A train of three gears runs on the outer face of each ear of a robot's wrist. A cover has to enclose it and hold its grease; the same piece should fit left and right. Datum: the first gear's axis on the ear's face, x towards the third gear.
- Ear outline: radius 84 about x = 0 and 94 about x = 240, joined by tangents.
- Gears: outside radii 42, 72 and 62, at x = 0, 110 and 240. With their end screws they stand 29 mm above the face; away from the screws their own faces lie at 20 mm, and the middle gear's hub, of radius 28, reaches 26 mm.
- M5 threads, 13 deep, at (-42, ±58), (45, ±73), (178, ±78) and (298, ±58).
- The joint is flat and closed with anaerobic sealant, without a gasket.
- Grease must go in and out, with nothing standing proud.
- On one side a hose clip with an M6 screw sits at (180, 54).
- Knocks from cartons; low mass.
- 600 a year.

A deep, rounded shell with thick spots only where screws go is a natural casting, and A356 keeps it light at the arm's far end. At 600 a year sand moulds round one core are enough.

The outline follows the ear. It stands 36 mm high with a 5 mm roof, which leaves 2 mm over the end screws. Outer edges are rounded to 18 mm, so a carton slides off, and the sides have 2° of draft.

Eight bosses run out into the wall. Each screw head is sunk to a seat 14 mm above the joint, so the screws stay short and nothing sticks out. Two more bosses, 12 mm deep, take flush M10 x 1 taper plugs for the grease.

The screw holes mirror about x, so one casting fits both ears. Both have the clip's thread, in a boss 19 mm deep that keeps it blind; one side leaves it empty. The counterbores' mouths come out sharp and are filed before priming.

The model, in build123d:

```python
"""Wrist cover."""

import math
from functools import cache
from typing import NamedTuple
from build123d import *

PITCH = {3: 0.5, 4: 0.7, 5: 0.8, 6: 1, 8: 1.25, 10: 1.5, 12: 1.75, 16: 2, 20: 2.5}  # ISO 261, coarse
CLEAR = {3: 3.4, 4: 4.5, 5: 5.5, 6: 6.6, 8: 9, 10: 11, 12: 13.5, 16: 17.5, 20: 22}  # ISO 273, medium
SINK = {4: 8, 5: 10, 6: 11, 8: 15, 10: 18, 12: 20, 16: 26, 20: 39}  # counterbores and spot faces
POINT = math.tan(math.radians(20))
STOCK = 3  # left on castings for machining
CENTRE = [(0, 0)]


def top(z, x=0, y=0):
    return Plane((x, y, z), (1, 0, 0), (0, 0, 1))


def under(z, x=0, y=0):
    return Plane((x, y, z), (1, 0, 0), (0, 0, -1))


def polar(r, angle, x=0, y=0):
    return x + r * math.cos(math.radians(angle)), y + r * math.sin(math.radians(angle))


class Holes(NamedTuple):
    """Holes that go into a face: "drill", "flat" (a flat-bottomed drill), "ream" or "tap". sink: diameter and height of a counterbore above that face. edge: chamfer of the mouth."""

    plane: Plane
    points: list
    d: float
    depth: float
    kind: str = "drill"
    sink: tuple = ()
    fine: float = 0
    point: float = POINT
    edge: float = 0

    @property
    def pitch(self):
        return self.fine or PITCH[self.d]

    @property
    def drill(self):
        """Diameter and full depth of the drill."""
        if self.kind == "tap":
            return round(self.d - self.pitch + 0.001, 1), self.depth + 3 * self.pitch
        if self.kind == "ream":
            return round(self.d - (0.2 if self.d < 13 else 0.5), 1), self.depth + 1
        return self.d, self.depth

    @property
    def profile(self):
        d, deep = self.drill
        steps = [(self.d / 2, -self.depth), (d / 2, -self.depth)] if d < self.d else []
        mouth = [(0, self.sink[1]), (self.sink[0] / 2, self.sink[1]), (self.sink[0] / 2, 0)] if self.sink else [(0, 0)]
        rim = [(self.d / 2 + self.edge, 0), (self.d / 2, -self.edge)] if self.edge else [(self.d / 2, 0)]
        return [*mouth, *rim, *steps, (d / 2, -deep), (0, -deep - self.point * d / 2 * (self.kind != "flat"))]

    def places(self, lift=0):
        return [self.plane.location * Pos(u, v, lift) for u, v in self.points]

    def threads(self):
        return [{"male": False, "d": self.d, "pitch": self.pitch, "from": list(a.position), "to": list(b.position)} for a, b in zip(self.places(), self.places(-self.depth))]


def tapped(plane, points, size, depth, sink=(), fine=0):
    return Holes(plane, points, size, depth, "tap", sink, fine)


def passing(plane, points, size, grip, sunk=0):
    """Clearance holes through grip; the screws' heads lie on the face, sunk below the surface."""
    return Holes(plane, points, CLEAR[size], grip + 1, "drill", (SINK[size], sunk) if sunk else ())


class Flat(NamedTuple):
    """A milled face or pocket about the plane's origin; without a corner radius the cutter runs out all round."""

    plane: Plane
    w: float
    h: float
    rise: float
    corner: float = 0


TAPER_PLUG = (10, 1, 8)  # DIN 906, flush: thread, pitch, length


def flush_port(plane, wall, points=CENTRE):
    return tapped(plane, points, TAPER_PLUG[0], wall + 2, fine=TAPER_PLUG[1])


REACH = 1240  # along the robot's forearm to the third gear's axis
CROSS = 1000  # and to the first gear's axis
EAR_BACK = 84
EAR_FRONT = 94
COVER_HEIGHT, COVER_WALL, COVER_GRIP = 36, 5, 14
COVER_BOLTS = [(x, s * z) for x, z in ((-42, 58), (45, 73), (178, 78), (298, 58)) for s in (1, -1)]
COVER_PORTS, COVER_BOSS = [(147, -26), (296, 0)], (22, 12)  # grease inlet and outlet; diameter and depth of their bosses
COVER_CLIP = (180, 54)  # the left cover carries the last hose clip
COVER_CUTS = dict(
    face=Flat(under(0, (REACH - CROSS) / 2 + 5), 430, 200, STOCK + 1),
    bolts=passing(top(COVER_GRIP), COVER_BOLTS, 5, COVER_GRIP, COVER_HEIGHT - COVER_GRIP + 1),
    grease=flush_port(top(COVER_HEIGHT), COVER_BOSS[1], COVER_PORTS),
    clip=tapped(top(COVER_HEIGHT), [COVER_CLIP], 6, 10),
)


def broken(profile):
    """The outline with each corner that has a third number chamfered by it."""
    out = []
    for k, (r, z, *c) in enumerate(profile):
        if not c:
            out.append((r, z))
            continue
        for other in (profile[k - 1], profile[(k + 1) % len(profile)]):
            f = c[0] / math.hypot(other[0] - r, other[1] - z)
            out.append((r + f * (other[0] - r), z + f * (other[1] - z)))
    return out


def half_plane(plane):
    return Plane(plane.origin, plane.x_dir, -plane.y_dir)


def turned(profile, plane=Plane.XY, mode=Mode.ADD):
    """Revolves an outline of (radius, height) about the plane's normal."""
    with BuildSketch(half_plane(plane)) as half:
        Polygon(*broken(profile), align=None)
    revolve(half.sketch, Axis(plane.origin, plane.z_dir), mode=mode)


def slab(plane, w, h, depth, corner=0, taper=0, mode=Mode.ADD):
    with BuildSketch(plane) as outline:
        RectangleRounded(w, h, corner) if corner else Rectangle(w, h)
    extrude(outline.sketch, depth, plane.z_dir, taper=taper, mode=mode)


def cutter(cut):
    with BuildPart() as tool:
        if isinstance(cut, Flat):
            slab(Plane.XY, cut.w, cut.h, cut.rise, cut.corner)
        else:
            turned(cut.profile)
    return [at * tool.part.solid() for at in (cut.places() if isinstance(cut, Holes) else [cut.plane.location])]


def machine(*cuts):
    """Takes milled faces and seats off the piece in hand, then its holes."""
    for cut in sorted(cuts, key=lambda c: isinstance(c, Holes)):
        add(cutter(cut), mode=Mode.SUBTRACT)


def ear_outline(plane, inset=0):
    """The outline of an ear and its cover, round the axes of the first and the third gear."""
    span, a, b = REACH - CROSS, EAR_BACK - inset, EAR_FRONT - inset
    turn = 90 + math.degrees(math.asin((b - a) / span))
    with BuildSketch(plane) as outline:
        with BuildLine():
            ThreePointArc(polar(a, turn), (-a, 0), polar(a, -turn))
            Line(polar(a, -turn), polar(b, -turn, span))
            ThreePointArc(polar(b, -turn, span), (span + b, 0), polar(b, turn, span))
            Line(polar(b, turn, span), polar(a, turn))
        make_face()
    return outline.sketch


@cache
def cover_skin():
    with BuildPart() as cover:
        extrude(ear_outline(top(-STOCK)), COVER_HEIGHT + STOCK, (0, 0, 1), taper=2)
        fillet(cover.faces().sort_by(Axis.Z)[-1].edges(), 18)
    return cover.part


@cache
def cover_room():
    with BuildPart() as room:
        extrude(ear_outline(top(-STOCK), COVER_WALL + 1), COVER_HEIGHT + STOCK - COVER_WALL, (0, 0, 1), taper=2)
        fillet(room.faces().sort_by(Axis.Z)[-1].edges(), 12)
        for x, y in COVER_BOLTS:  # bosses that run out into the wall
            out = Vector(x - min(max(x, 0), REACH - CROSS), y).normalized()
            with BuildSketch(top(-STOCK - 1)):
                SlotCenterPoint(Vector(x, y) + out * 10, (x, y), 15)
            extrude(amount=COVER_HEIGHT + STOCK, taper=-1.5, mode=Mode.SUBTRACT)
        for at, d, depth in [*((port, *COVER_BOSS) for port in COVER_PORTS), (COVER_CLIP, 16, 19)]:
            turned([(0, -depth), (d / 2, -depth), (d / 2 + 1, 0), (0, 0)], top(COVER_HEIGHT, *at), Mode.SUBTRACT)
        extrude(ear_outline(under(-STOCK), COVER_WALL), 22, (0, 0, -1), taper=3)  # the core's print
    return room.part


@cache
def make_wrist_cover():
    with BuildPart() as cover:
        add(cover_skin())
        add(cover_room(), mode=Mode.SUBTRACT)
        machine(*COVER_CUTS.values())
    return cover.part


result = make_wrist_cover()
```
